We need the sweeping skin for the main roller of a robot vacuum. It covers a hard core of ABS and also holds the bristles.

Measure from the roller's axis and the middle of its length. The core is 23 mm in diameter and ends 75.7 mm to each side. The floor is 20.5 mm from the axis, and the tunnel round the roller has a radius of 21.5 mm.

Six bristle strips are glued to the core, 60° apart. Each is a woven tape 5.4 mm wide and 0.6 mm thick, with tufts 2.1 mm thick at the root. They run as a V from the middle, turning 37° on the way to each end, 72.3 mm away.

The roller turns at 1,300 rpm with 0.04 N m, 0.15 N m at a jam. It meets grit, hair and damp. The skin must never slip on the core. One per robot, 60,000 a year.

The skin must wipe the floor, survive grit and stay put on the core. TPE moulded directly over the core does that without a separate gluing step. The core is a plain cylinder, so the bond alone keeps the skin from slipping: the TPE must be a grade made to bond to ABS.

The sleeve is 1.5 mm thick and 150 mm long, just inside the core's ends. Three blades stand on it, each midway between two bristle rows and with the same V. The two halves of a V push sideways in opposite directions, so the bearings see little end thrust.

The blades reach a radius of 20.5 mm, where they just touch the floor and clear the tunnel by 1 mm. They taper from 1.8 mm at the root to 1 mm at the tip, which spreads the bend along the blade instead of leaving most of it at the root. A jam puts 0.15 / 0.0205 = 7 N on them. Each has two slits, 26 mm from the middle.

The tapes lie on the core in T-slots 5.6 mm wide. Lips 0.85 mm thick help the glue to hold them down and leave 3 mm for the tufts. The slots are shut at both ends, so the tapes can't creep out.

The part in FreeCAD (millimetres):

```python
"""Roller blades. A thin sleeve with V-shaped blades, and T-slots, shut at both ends, for the bristle strips."""

import math
import FreeCAD as App
import Part
from FreeCAD import Vector

ROLLER_D = 41
CORE_D, SLEEVE_T, BLADE_T = 23, 1.5, 1.4
BLADES = 3
ROWS = 6
ROW_TWIST = 38
ROW_L = 74
BLADE_NOTCH_X = 26
BACKING_W, BACKING_T, ROW_SLOT = 5.4, 0.6, 3  # the tape that the tufts are woven into lies under the lips of a T-slot

Z = Vector(0, 0, 1)


def chevron(section, end=ROW_L):
    """A section swept from the roller's middle to both ends, turning as it goes."""
    spine = Part.Wire([Part.makeLine(Vector(0, 0, 0), Vector(0, 0, end))])
    helix = Part.makeHelix(360 / ROW_TWIST * ROW_L, end, 1, 0, True)
    sweep = Part.BRepOffsetAPI.MakePipeShell(spine)
    sweep.setAuxiliarySpine(Part.Wire(helix.Edges), True, 0)
    sweep.add(section)
    sweep.build()
    sweep.makeSolid()
    half = sweep.shape()
    return [half, half.mirror(Vector(0, 0, 0), Z)]


def around(solids, count, first=0):
    """Copies of the solids, evenly spaced around the roller."""
    return [s.rotated(Vector(0, 0, 0), Z, first + k * 360 / count) for k in range(count) for s in solids]


def cylinder(radius, z0, z1, turn=0):
    solid = Part.makeCylinder(radius, z1 - z0, Vector(0, 0, z0))
    return solid.rotated(Vector(0, 0, 0), Z, turn) if turn else solid


def on_circle(radius, y):
    return Vector(math.sqrt(radius ** 2 - y ** 2), y, 0)


r = CORE_D / 2 + SLEEVE_T
blade = Part.makePolygon([
    Vector(r - 0.5, -BLADE_T / 2 - 0.2, 0),
    Vector(ROLLER_D / 2, -BLADE_T / 2 + 0.2, 0),
    Vector(ROLLER_D / 2, BLADE_T / 2 - 0.2, 0),
    Vector(r - 0.5, BLADE_T / 2 + 0.2, 0),
    Vector(r - 0.5, -BLADE_T / 2 - 0.2, 0),
])

# the T-slot's section: room for the tape, and the gap between the lips
low, high = CORE_D / 2 - 1, CORE_D / 2 + BACKING_T + 0.05
w, s = BACKING_W / 2 + 0.1, ROW_SLOT / 2
slot = Part.Wire([edge.toShape() for edge in (
    Part.Arc(on_circle(low, w), on_circle(low, 0), on_circle(low, -w)),
    Part.LineSegment(on_circle(low, -w), on_circle(high, -w)),
    Part.Arc(on_circle(high, -w), on_circle(high, -(w + s) / 2), on_circle(high, -s)),
    Part.LineSegment(on_circle(high, -s), Vector(r + 1, -s, 0)),
    Part.LineSegment(Vector(r + 1, -s, 0), Vector(r + 1, s, 0)),
    Part.LineSegment(Vector(r + 1, s, 0), on_circle(high, s)),
    Part.Arc(on_circle(high, s), on_circle(high, (w + s) / 2), on_circle(high, w)),
    Part.LineSegment(on_circle(high, w), on_circle(low, w)),
)])

sleeve = cylinder(r, -ROW_L - 1, ROW_L + 1, 15)
sleeve = sleeve.fuse(around(chevron(blade), BLADES))
for x in (BLADE_NOTCH_X, -BLADE_NOTCH_X):
    notch = cylinder((ROLLER_D + 4) / 2, x - 0.8, x + 0.8).cut(cylinder((ROLLER_D - 9) / 2, x - 0.8, x + 0.8))
    sleeve = sleeve.cut(notch)
sleeve = sleeve.cut(cylinder(CORE_D / 2, -ROW_L - 2, ROW_L + 2, 15))
sleeve = sleeve.cut(around(chevron(slot, ROW_L - 1.5), ROWS, 180 / ROWS))

result = sleeve
Part.show(result)
```
